We need 400 flanges a year to join a press's motor housing to its guide housing and to carry the rotor's front bearing. The joint passes up to 10 kN of pull. Take the motor housing's front face and the axis as datum. That housing has a 92 mm bore with an O-ring seat at its mouth, M5 threads at (±27.5, ±44.5) and a 4 mm dowel at (-44, 26) standing 6 mm proud. The guide housing's face lies 14 mm ahead, with a recess 95 mm across and 4 deep, and M8 threads on a 115 mm circle at 45 degrees, whose screws come from behind. A 72 x 2 mm O-ring seals that recess. The bearing, 65 mm outside, lies from -3 to 4 and must float under a wave spring 2.8 mm high. A labyrinth ring, 56.08 mm across with a 60 mm rim from 15.6, is pressed in from the front, starting at 6.8.

The two screw patterns are what this flange really joins. Each M5 lies less than 14 mm from an M8, so the pull bends the plate little, and 14 mm of 6061-T6 leaves 8.5 mm under the sunk M5 heads. It is milled and bored from plate in two set-ups; a full 100 mm square gives the M8 screws metal in the corners.

A 91.95 mm spigot, 5 mm long, centres it in the motor housing. The dowel only clocks it, so its hole is 4.2 mm. In front, the 94.9 mm pilot has 0.1 mm of play, which lets the guide settle on the ram's line before the M8 screws are tightened.

The 65 mm bearing seat runs from the spigot's end to a shoulder at 6.8, which backs the wave spring. The pilot is 3.5 mm high in a 4 mm recess. With a groove 1.1 mm deep, the O-ring has 1.6 mm and is squeezed by 20%.

The part in build123d (millimetres):

```python
"""End flange."""

import math
from build123d import *

EDGE = 0.5  # usual chamfer and lead-in
SPIGOT_PLAY = 0.05
PILOT_PLAY = 0.1  # lets the guide settle on the ram's line before the M8 screws are tightened
CLEAR = {2.5: 2.7, 3: 3.4, 4: 4.5, 5: 5.5, 8: 9}


def corners(x, y):
    return [(x, y), (-x, y), (-x, -y), (x, -y)]


def polar(radius, *angles):
    return [(radius * math.cos(math.radians(a)), radius * math.sin(math.radians(a))) for a in angles]


SQUARE = 100
FLANGE_T = 14
FLANGE_R = 1.5
SEAM = 0.6
BORE = 92  # of the motor housing
SPIGOT_L = 5
TIE_SCREWS = corners(27.5, 44.5)  # M5
TIE_SINK_D = 9
FLANGE_SINK = 5.5
DOWEL_AT = (-44, 26)
DOWEL_DEEP = 7
DOWEL_HOLE_D = 4.2  # the dowel is tight in the motor housing and only clocks the flange, which its spigot centres
FACE_RING_D = 72
FACE_GROOVE_W = 2.5
FACE_GROOVE_DEEP = 1.1
MOTOR_PCD, PILOT_D, PILOT_L = 115, 95, 3.5  # circle and pilot diameter are those of IEC 60072 flange FF115
CORNER_SCREWS = polar(MOTOR_PCD / 2, 45, 135, 225, 315)  # M8
MOUTH = (50, 65, 7)  # 61810
MOUTH_Z, WAVE_H = -3, 2.8  # in the end flange
MAZE_D = 56
MAZE_RIM_D = 60
MAZE_RIM_T = 2
MAZE_L = 10.8
X_FLANGE = -FLANGE_T
X_MOUTH = X_FLANGE + MOUTH_Z
X_MAZE = X_MOUTH + MOUTH[2] + WAVE_H
FLANGE_SPIGOT = [(BORE - SPIGOT_PLAY, -SPIGOT_L, 0)]
FLANGE_PILOT = [(PILOT_D - PILOT_PLAY, FLANGE_T, FLANGE_T + PILOT_L)]
FLANGE_INSIDE = [(MOUTH[1], -SPIGOT_L, X_MAZE - X_FLANGE), (MAZE_D, X_MAZE - X_FLANGE, X_MAZE - X_FLANGE + MAZE_L - MAZE_RIM_T),
                 (MAZE_RIM_D + 0.4, X_MAZE - X_FLANGE + MAZE_L - MAZE_RIM_T, FLANGE_T + PILOT_L)]


def contour(steps, inside=False):
    """The (diameter, z) corners of a stepped shaft or bore, with a chamfer on each corner that stands out."""
    way, points = 1 if inside else -1, []
    for k, (d, start, end, *given) in enumerate(steps):
        rear, front = given[0] if given and isinstance(given[0], tuple) else (given or [EDGE]) * 2
        rear *= k == 0 or way * (steps[k - 1][0] - d) > 0
        front *= k == len(steps) - 1 or way * (steps[k + 1][0] - d) > 0
        points += [(d + 2 * way * rear, start), (d, start + rear)] if rear else [(d, start)]
        points += [(d, end - front), (d + 2 * way * front, end)] if front else [(d, end)]
    return points


def half(points, to_axis=True):
    """Half of a round shape's section, on the XZ plane, from its (diameter, z) corners."""
    points = [(0, points[0][1]), *points, (0, points[-1][1])] if to_axis else points
    return Plane.XZ * Face(Wire.make_polygon([(d / 2, z) for d, z in points]))


def shaft(steps):
    return half(contour(steps))


def bore(steps):
    return half(contour(steps, inside=True))


def band(d0, d1, start, end):
    """The section of a ring or groove between two diameters."""
    return half([(d0, start), (d1, start), (d1, end), (d0, end)], to_axis=False)


def drilled(d, depth):
    """A blind hole with the point of a carbide drill, going down from z = 0."""
    with BuildPart(mode=Mode.PRIVATE) as hole:
        revolve(half([(d, 0), (d, -depth), (0.01, -depth - d / 2 / math.tan(math.radians(70)))]), Axis.Z)
    return hole.part


def front_face(z, spots):
    return [Location((x, y, z)) for x, y in spots]


def rear_face(z, spots):
    return [Location((x, y, z), (180, 0, 0)) for x, y in spots]


def end_edges(part):
    ends = part.faces().sort_by(Axis.Z)
    return ends[0].outer_wire().edges() + ends[-1].outer_wire().edges()


with BuildPart() as flange:
    with BuildSketch():
        RectangleRounded(SQUARE, SQUARE, FLANGE_R)
    extrude(amount=FLANGE_T)
    chamfer(end_edges(flange), SEAM)
    revolve(shaft([(*FLANGE_SPIGOT[0], (EDGE, 0))]), Axis.Z)
    revolve(shaft([(*FLANGE_PILOT[0], (0, EDGE))]), Axis.Z)
    revolve(bore(FLANGE_INSIDE), Axis.Z, mode=Mode.SUBTRACT)
    revolve(band(FACE_RING_D, FACE_RING_D + 2 * FACE_GROOVE_W, FLANGE_T + PILOT_L - FACE_GROOVE_DEEP, FLANGE_T + PILOT_L), Axis.Z, mode=Mode.SUBTRACT)
    with Locations(*CORNER_SCREWS):
        Hole(CLEAR[8] / 2)
    with Locations(*front_face(FLANGE_T, TIE_SCREWS)):
        Hole(CLEAR[5] / 2)
        Hole(TIE_SINK_D / 2, FLANGE_SINK)
    with Locations(*rear_face(0, [DOWEL_AT])):
        add(drilled(DOWEL_HOLE_D, DOWEL_DEEP), mode=Mode.SUBTRACT)

result = flange.part
```
